- Fuselage length that holds a drone's battery; 20 a year.
- Datum: wing leading edge on the centre line, x aft, z up. The bay runs from x -405 to -80. Outside: 120 mm wide, z -125 to -26 in front; 140 mm wide, z -119 to 7 behind.
- The removable nose slides in at the front. Its plywood frame, rear face at x -401, shuts the tray in. M3 screws hold the nose at x -335, y ±58, z -85, and at x -385 on each shoulder (y ±47, z -43, the screw's axis 37° above level).
- The next length's 12 mm spigot enters at the rear.
- A tray 92 × 4 mm, top at z -105, slides in from the front to x -97; its front edge is then at x -400.7. It carries a pack 77 mm wide and 66 mm high; together 2.3 kg, at 4 g in flight and up to 10 g as the parachute opens.
- Two 8 mm carbon tubes pass at y ±52, z -58, from x -318 aft.
- An 8 mm pitot mast enters at x -298, y -54, z -104, pointing 55° below level.
- Leads pass along both sides.
- -10 to 55 °C.

Rails, frames and screw bosses all have to sit inside a curved shell. Printed in nylon powder they come as one piece, with nothing to align or bond.

The wall is 1.2 mm. Two rails grip the tray's edges by 4 mm in a groove 92.6 × 4.6 mm, which leaves 0.3 mm a side to slide. The first 25 mm flares by 3 mm, because the tray is pushed in blind from the front. The groove is closed at x -96, and that end is the stop. Closed at x -97, it would leave the tray 0.3 mm of end play before the nose's frame. That is too little in the cold: from 20 to -10 °C nylon shrinks about 0.9 mm over the tray's 304 mm and birch hardly at all, so the tray would be 0.6 mm too long. The groove's extra 1 mm leaves 0.4 mm at -10 °C. The price is a looser tray in the warm: it can slide 1.3 mm at 20 °C and about 2.4 mm at 55 °C. Below the grooves the rails are solid down to the shell, so a downward 226 N at 10 g goes straight into the belly. The parachute opens behind the aircraft, so the same 226 N can also throw the tray forward. There the nose's frame stops it, and the nose's four M3 screws hold the nose. The tray pushes at z -107, below all four, so the nose tips about its shoulder screws at z -43, and the two at z -85 take up to 226 × 64 / 42 / 2 = 172 N each, on top of the nose's own pull. On a 3 mm screw in a seat 4 mm thick, 172 N is 14 MPa, about half of what nylon bears at 55 °C.

Two frames, 2 mm thick, keep the thin walls in shape. Their openings are 85 mm wide and leave the pack 4 mm a side. Slots of 26 × 9 mm beside them take the leads. Bosses round the carbon tubes centre them on three flats, with room for a 0.5 mm elastic bed, since nylon grows in the sun and carbon doesn't.

The part in build123d (millimetres):

```python
"""Battery bay. With two frames, and two rails that lead the battery's tray to its end stop"""

import math
from bisect import bisect
from build123d import *

GLUE = 0.1  # epoxy bond line
BED = 0.5  # elastic polyurethane round the fuselage's carbon tubes; it lets the nylon grow along them in the sun
PLAY, SLIDE = 0.15, 0.3  # a side, in printed spigots and pockets that are bonded, and in those that slide
WALL = 1.2
FLOOR_PLY = 4
M3_CLEAR = 3.4
HULL = [(-560, 8, -68, -58), (-556, 16, -75, -55), (-545, 26, -85, -52), (-530, 35, -96, -49), (-510, 43, -108, -45), (-490, 49, -118, -41),
        (-472, 52, -123, -38), (-405, 60, -125, -26), (-300, 66, -124, -14), (-200, 69, -122, -4), (-80, 70, -119, 7), (50, 70, -117, 13),
        (170, 70, -113, 16), (270, 69, -109, 18), (432, 65, -103, 21), (515, 62, -98, 21), (650, 57, -87, 19), (798, 51, -73, 17),
        (950, 44, -57, 12), (1050, 36, -46, 7), (1115, 26, -38, -6)]
FULLNESS = 3  # exponent of the rounded-square section
NOSE_X = HULL[0][0]
NOSE_JOINT = -405
BAY_JOINT = -80
LAP, LAP_ROOT, LAP_T = 12, 4, 2.6  # spigots
NOSE_SCREW_X, NOSE_SCREW_Z, NOSE_PAD_Y = -335, -85, 58
LINK_SCREWS_X, SHOULDER_AT, SHOULDER_TILT = (-420, -385), (47, -43), 37  # the front screw is in the nose, the rear one in this bay
LINK_SEATS = (2.5, 4.5)
PITOT_AT, PITOT_DROOP, PITOT_MAST_D = (-298, -54, -104), 55, 8
LONGERON_Y, LONGERON_Z = 52, -58
BATTERY_FRAMES_X = (-315, -180)
LEDGE_T = 2
TRAY_X1 = -97
GROOVE_X1 = TRAY_X1 + 1  # in the cold the nylon shrinks 0.9 along the tray
TRAY_W = 92
TRAY_Z = -105
RAIL_X0, RAIL_Y, FUNNEL_L, FUNNEL = -390, 42, 25, 3
BATTERY_H = 66
DUCT_Y = 50.5
DUCT_Z = -79
REAR_D = 8


def hull_row(x, inset=0.0):
    """Half width, belly and back at x, on smooth curves through HULL, less a wall."""
    rates = [[(v - u) / (b[0] - a[0]) for u, v in zip(a, b)] for a, b in zip(HULL, HULL[1:])]
    slopes = [rates[0], *([2 * p * q / (p + q) if p * q > 0 else 0 for p, q in zip(a, b)] for a, b in zip(rates, rates[1:])), rates[-1]]
    k = min(max(bisect([row[0] for row in HULL], x) - 1, 0), len(HULL) - 2)
    h = HULL[k + 1][0] - HULL[k][0]
    t, row = (x - HULL[k][0]) / h, []
    for a, b, p, q, way in zip(HULL[k][1:], HULL[k + 1][1:], slopes[k][1:], slopes[k + 1][1:], (-1, 1, -1)):
        size = (1 + 2 * t) * (1 - t) ** 2 * a + t * (1 - t) ** 2 * h * p + t * t * (3 - 2 * t) * b + t * t * (t - 1) * h * q
        row.append(size + way * inset * math.hypot(1, p + (q - p) * t))
    return row


def hull_face(x, inset=0.0, at=None):
    """The fuselage's section at x, lying there or at another x."""
    half, z0, z1 = hull_row(x, inset)
    ways = [(math.sin(k * math.pi / 12), -math.cos(k * math.pi / 12)) for k in range(24)]
    unit = [(u / (r := (abs(u) ** FULLNESS + abs(v) ** FULLNESS) ** (1 / FULLNESS)), v / r) for u, v in ways]
    points = [(x if at is None else at, u * half, (z0 + z1) / 2 + v * (z1 - z0) / 2) for u, v in unit]
    return Face(Wire([Edge.make_spline(points, periodic=True, parameters=list(range(25)))]))


def hull_faces(x0, x1, inset=0.0, step=40):
    count = max(math.ceil((x1 - x0) / step), 2)
    return [hull_face(x0 + (x1 - x0) * k / count, inset) for k in range(count + 1)]


def slab(x0, x1, y0=-200, y1=200, z0=-200, z1=200, place=Location()):
    return Solid.make_box(x1 - x0, y1 - y0, z1 - z0, Plane((x0, y0, z0))).moved(place)


def rod(d, start, way, length):
    return Solid.make_cylinder(d / 2, length, Plane(origin=start, z_dir=way))


def tube_seat(d):
    """Three flats centre a carbon tube in its bed of glue."""
    with BuildSketch() as seat:
        Circle(d / 2 + BED)
        RegularPolygon(d / 2 + PLAY, 3, major_radius=False, rotation=-90, mode=Mode.INTERSECT)
    return seat.face()


def longeron_bore(x, length):
    return Solid.extrude(Plane.YZ.offset(x) * Pos(LONGERON_Y, LONGERON_Z) * tube_seat(REAR_D), (length, 0, 0))


def both_sides(*solids):
    return [*solids, *(solid.mirror(Plane.XZ) for solid in solids)]


PITOT_PLACE = Pos(PITOT_AT) * Rot(90 + PITOT_DROOP, 0, 0)
SHOULDER = Pos(0, *SHOULDER_AT) * Rot(SHOULDER_TILT - 90, 0, 0)


def shell_bodies(x0, x1, fore=False, aft=False):
    """A length of fuselage as a solid and the room inside it, with a spigot at either end."""
    with BuildPart() as outer:
        loft(hull_faces(x0, x1))
        if fore:
            loft(hull_faces(x0 - LAP, x0 + 1, WALL + PLAY))
        if aft:
            loft(hull_faces(x1 - 1, x1 + LAP, WALL + PLAY))
    with BuildPart() as room:
        loft(hull_faces(x0 + (LAP_ROOT if fore else -1), x1 - (LAP_ROOT if aft else -1), WALL))
        if fore:
            loft(hull_faces(x0 - LAP - 1, x0 + LAP_ROOT + 1, WALL + PLAY + LAP_T))
        if aft:
            loft(hull_faces(x1 - LAP_ROOT - 1, x1 + LAP + 1, WALL + PLAY + LAP_T))
    return outer.part, room.part


def link_pads(k):
    return both_sides(SHOULDER * rod(10, (LINK_SCREWS_X[k], 0, 0), (0, 0, 1), 15))


def link_holes(k):
    return both_sides(*(SHOULDER * rod(d, (LINK_SCREWS_X[k], 0, z), (0, 0, 1), 15) for d, z in ((M3_CLEAR, 0), (6.2, LINK_SEATS[k]))))


outer, room = shell_bodies(NOSE_JOINT, BAY_JOINT)
groove_w, groove_h, rail_top = TRAY_W + 2 * SLIDE, FLOOR_PLY + 2 * SLIDE, TRAY_Z + SLIDE + LEDGE_T
with BuildPart() as rails:
    with BuildSketch(Plane.XZ):
        Polygon((RAIL_X0, -150), (GROOVE_X1 + 3, -150), (GROOVE_X1 + 3, rail_top), (RAIL_X0 + FUNNEL_L, rail_top), (RAIL_X0, rail_top + FUNNEL), align=None)
    extrude(amount=100, both=True)
    add(slab(NOSE_X, 0, -RAIL_Y, RAIL_Y), mode=Mode.SUBTRACT)
    for x, grow in ((RAIL_X0, FUNNEL), (RAIL_X0 + FUNNEL_L, 0), (GROOVE_X1, 0)):
        with BuildSketch(Plane.YZ.offset(x)):
            with Locations((0, TRAY_Z - FLOOR_PLY / 2 + SLIDE)):
                Rectangle(groove_w + 2 * grow, groove_h + 2 * grow)
    loft(ruled=True, mode=Mode.SUBTRACT)
with BuildPart() as frames:
    for x in BATTERY_FRAMES_X:
        with BuildSketch(Plane.YZ.offset(x)):
            with Locations((0, rail_top - 1)):
                Rectangle(200, 200, align=(Align.CENTER, Align.MIN))
            with Locations((0, TRAY_Z)):
                RectangleRounded(2 * RAIL_Y + 1, 2 * (BATTERY_H + 7), 4, mode=Mode.SUBTRACT)
            with Locations((-DUCT_Y, DUCT_Z), (DUCT_Y, DUCT_Z)):
                SlotOverall(26, 9, rotation=90, mode=Mode.SUBTRACT)
        extrude(amount=LEDGE_T)
        add(both_sides(rod(REAR_D + 4, (x, LONGERON_Y, LONGERON_Z), (1, 0, 0), 10)))
    add(both_sides(longeron_bore(NOSE_JOINT, -NOSE_JOINT)), mode=Mode.SUBTRACT)
with BuildPart() as inside:
    add(room)
    for stays in (rails.part, frames.part, link_pads(1), both_sides(rod(12, (NOSE_SCREW_X, NOSE_PAD_Y, NOSE_SCREW_Z), (0, 1, 0), 20))):
        add(stays, mode=Mode.SUBTRACT)
with BuildPart() as bay:
    add(outer)
    add(inside.part, mode=Mode.SUBTRACT)
    for d, y in ((M3_CLEAR, NOSE_PAD_Y - 1), (7, NOSE_PAD_Y + 4)):
        add(both_sides(rod(d, (NOSE_SCREW_X, y, NOSE_SCREW_Z), (0, 1, 0), 20)), mode=Mode.SUBTRACT)
    add(link_holes(1), mode=Mode.SUBTRACT)
    add(PITOT_PLACE * rod(PITOT_MAST_D + 2 * GLUE, (0, 0, -6), (0, 0, 1), 16), mode=Mode.SUBTRACT)

result = bay.part
```
